This is the fixed body of a small robot-joint gearbox. Sizes are in mm, from its front face.

- Front: a bearing ring, 54 outside, with a spigot 40.99 x 3.5 and a 1 mm O-ring round it. Eight M3 screws on 48 (0°, 45°…) reach 5 in; a 2 mm pin on 48 at 22.5° reaches 4.
- Robot link: a 56 H7 bore, 3.5 of it used, against a face at 9. Eight M4 screws on 65, from 22.5°.
- Rear face at 15.5: an iron ring gear, spigot 37.99 x 2, eight M3 on 44 from 22.5° reaching 4, two 3 mm pins on 44 at 0° and 180° reaching 4.
- Same face: a cover, 73 outside, eight M4 on 65 from 0°, two 3 mm guide pins on 58 at 11.25° and 168.75° reaching 4.5.
- A thin cup, 34.3 across, turns inside and suffers if the two spigots are off centre.
- Loads: 28 N m of torque, 37 N m of tilt; 40 K of warming.
- 1,500 a year.

The cup decides the material. Both spigots have 0.01 mm of nominal play. An aluminium body warming by 40 K would open the 41 mm seat by 0.019 mm more than the steel ring grows, so I use C45.

It is turned from a sawn billet, with the pilot and both seats cut in one chucking so that they share a centre. No casting or forging tool pays at 1,500 a year.

One 38 mm bore serves the rear spigot and leaves 1.85 mm round the cup at rest. The front seat is 3.7 mm deep for a 3.5 mm spigot, so the bearing lands on its face. A step 0.78 mm deep round the seat squeezes the O-ring by 22%; no separate groove is needed.

Front and rear M3 threads are blind, which keeps the grease in. The flange is 6.5 mm thick, with through threads for the cover and 4.5 mm holes for the link screws between them.

CAD program (build123d, mm):

```python
"""Housing. Housing with the mounting pilot and flange. Origin: the face that carries the output bearing."""

import math
from build123d import *

EDGE = 0.3  # broken edges and lead-ins
SEAM = 0.2  # chamfer at seams and on small edges
MOUTH = 0.15  # chamfer at the front mouths of the flange's holes
PILOT_PLAY = 0.03
POINT_ANGLE = 140  # carbide drills
PITCH = {3: 0.5, 4: 0.7}
TAP_DRILL = {3: 2.5, 4: 3.3}
CLEARANCE = {3: 3.4, 4: 4.5}
PIN_D, DOWEL_D, PIN_LENGTH = 2, 3, 8  # ISO 8752 spring pins, which grip in drilled holes
PIN_DEPTH = PIN_LENGTH / 2
GLAND_DEPTH = 0.78
GLAND_WIDTH = 1.35
HOUSING_AT = 15.5
PILOT_AT = 21
FLANGE_AT = 24.5
COVER_AT = 31
NOSE_D = 54
NOSE_CIRCLE = 48
NOSE_SCREWS = 8
RING_PIN_ANGLE = 22.5
PILOT_D, PILOT_BLEND, FLANGE_D, FLANGE_CHAMFER = 56, 0.3, 73, 0.7
FLANGE_CIRCLE, COVER_SCREWS = 65, 8
MOUNT_ANGLE = 180 / COVER_SCREWS
CAVITY_D = 38
SPIGOT_D = 41
SPIGOT_ROOM = 3.7
NOSE_THREAD, SPLINE_THREAD = 6, 5
GUIDE_D = 3
GUIDE_DEPTH = 4.5
GUIDE_CIRCLE, GUIDE_ANGLE = 58, MOUNT_ANGLE / 2
SPLINE_CIRCLE = 44
SPLINE_SCREWS = 8
SPLINE_DOWELS = 2
SPLINE_SCREW_ANGLE = 180 / SPLINE_SCREWS


def polar(diameter, angle):
    return diameter / 2 * math.cos(math.radians(angle)), diameter / 2 * math.sin(math.radians(angle))


def bolt_circle(diameter, count, start=0):
    return [polar(diameter, start + 360 * k / count) for k in range(count)]


NOSE_SPOTS = bolt_circle(NOSE_CIRCLE, NOSE_SCREWS)
RING_PIN_SPOTS = [polar(NOSE_CIRCLE, RING_PIN_ANGLE)]
COVER_SPOTS = bolt_circle(FLANGE_CIRCLE, COVER_SCREWS)
MOUNT_SPOTS = bolt_circle(FLANGE_CIRCLE, COVER_SCREWS, MOUNT_ANGLE)
GUIDE_SPOTS = [polar(GUIDE_CIRCLE, angle) for angle in (GUIDE_ANGLE, 180 - GUIDE_ANGLE)]
SPLINE_SPOTS = bolt_circle(SPLINE_CIRCLE, SPLINE_SCREWS, SPLINE_SCREW_ANGLE)
DOWEL_SPOTS = bolt_circle(SPLINE_CIRCLE, SPLINE_DOWELS)


def half_section(*corners):
    """Half the section of a round piece, from corners (diameter, z) or (diameter, z, chamfer)."""
    with BuildSketch(Plane.XZ) as section:
        Polygon(*[(d / 2, z) for d, z, *_ in corners], align=None)
        for d, z, *size in corners:
            if size:
                chamfer(section.vertices().sort_by_distance((d / 2, z, 0))[0], size[0])
    return section.sketch


def rim(part, diameter, z):
    """The circular edge of that diameter at that height."""
    return [e for e in part.edges().filter_by(GeomType.CIRCLE) if math.isclose(e.radius, diameter / 2) and abs(e.arc_center.Z - z) < 1e-6]


def point_length(diameter):
    return diameter / 2 / math.tan(math.radians(POINT_ANGLE / 2))


def core_depth(size, thread):
    """A blind hole is drilled three pitches deeper than it is tapped."""
    return thread + 3 * PITCH[size]


def drilled(diameter, depth):
    """A blind hole down from the origin, with the drill's point."""
    with BuildPart() as hole:
        revolve(half_section((0, 0), (diameter, 0), (diameter, -depth), (0, -depth - point_length(diameter))), Axis.Z)
    return hole.part


def tapped(size, thread):
    """A blind tapped hole down from the origin."""
    with BuildPart() as hole:
        Cylinder(size / 2, thread, align=(Align.CENTER, Align.CENTER, Align.MAX))
        add(drilled(TAP_DRILL[size], core_depth(size, thread)))
    return hole.part


def mouth(diameter):
    """The chamfer of a hole that goes down from the origin."""
    with BuildPart() as cone:
        Cone(diameter / 2, diameter / 2 + MOUTH, MOUTH, align=(Align.CENTER, Align.CENTER, Align.MAX))
    return cone.part


def on_front(spots, z=0):
    """Places on a face that looks toward the output."""
    return [Location((x, y, z), (180, 0, 0)) for x, y in spots]


def on_rear(spots, z):
    """Places on a face that looks toward the motor."""
    return [Location((x, y, z)) for x, y in spots]


pilot, flange, back = PILOT_AT - HOUSING_AT, FLANGE_AT - HOUSING_AT, COVER_AT - HOUSING_AT
gland_d, pilot_d = SPIGOT_D + 2 * GLAND_WIDTH, PILOT_D - PILOT_PLAY / 2  # the pilot is in the middle of h7
with BuildPart() as housing:
    revolve(half_section(
        (CAVITY_D, SPIGOT_ROOM), (SPIGOT_D, SPIGOT_ROOM), (SPIGOT_D, GLAND_DEPTH, EDGE), (gland_d, GLAND_DEPTH), (gland_d, 0),
        (NOSE_D, 0, SEAM), (NOSE_D, pilot), (pilot_d, pilot, EDGE), (pilot_d, flange), (FLANGE_D, flange, FLANGE_CHAMFER),
        (FLANGE_D, back, EDGE), (CAVITY_D, back, EDGE)), Axis.Z)
    fillet(rim(housing, pilot_d, flange), PILOT_BLEND)
    with Locations(MOUNT_SPOTS):
        Hole(CLEARANCE[4] / 2)
    with Locations(COVER_SPOTS):
        Hole(4 / 2)
    for spots, diameter in ((MOUNT_SPOTS, CLEARANCE[4]), (COVER_SPOTS, 4)):
        with Locations(on_front(spots, flange)):
            add(mouth(diameter), mode=Mode.SUBTRACT)
    with Locations(on_front(NOSE_SPOTS)):
        add(tapped(3, NOSE_THREAD), mode=Mode.SUBTRACT)
    with Locations(on_rear(SPLINE_SPOTS, back)):
        add(tapped(3, SPLINE_THREAD), mode=Mode.SUBTRACT)
    with Locations(on_front(RING_PIN_SPOTS)):
        add(drilled(PIN_D, PIN_DEPTH), mode=Mode.SUBTRACT)
    with Locations(on_rear(GUIDE_SPOTS, back)):
        add(drilled(GUIDE_D, GUIDE_DEPTH + 0.5), mode=Mode.SUBTRACT)
    with Locations(on_rear(DOWEL_SPOTS, back)):
        add(drilled(DOWEL_D, PIN_DEPTH), mode=Mode.SUBTRACT)

result = housing.part
```
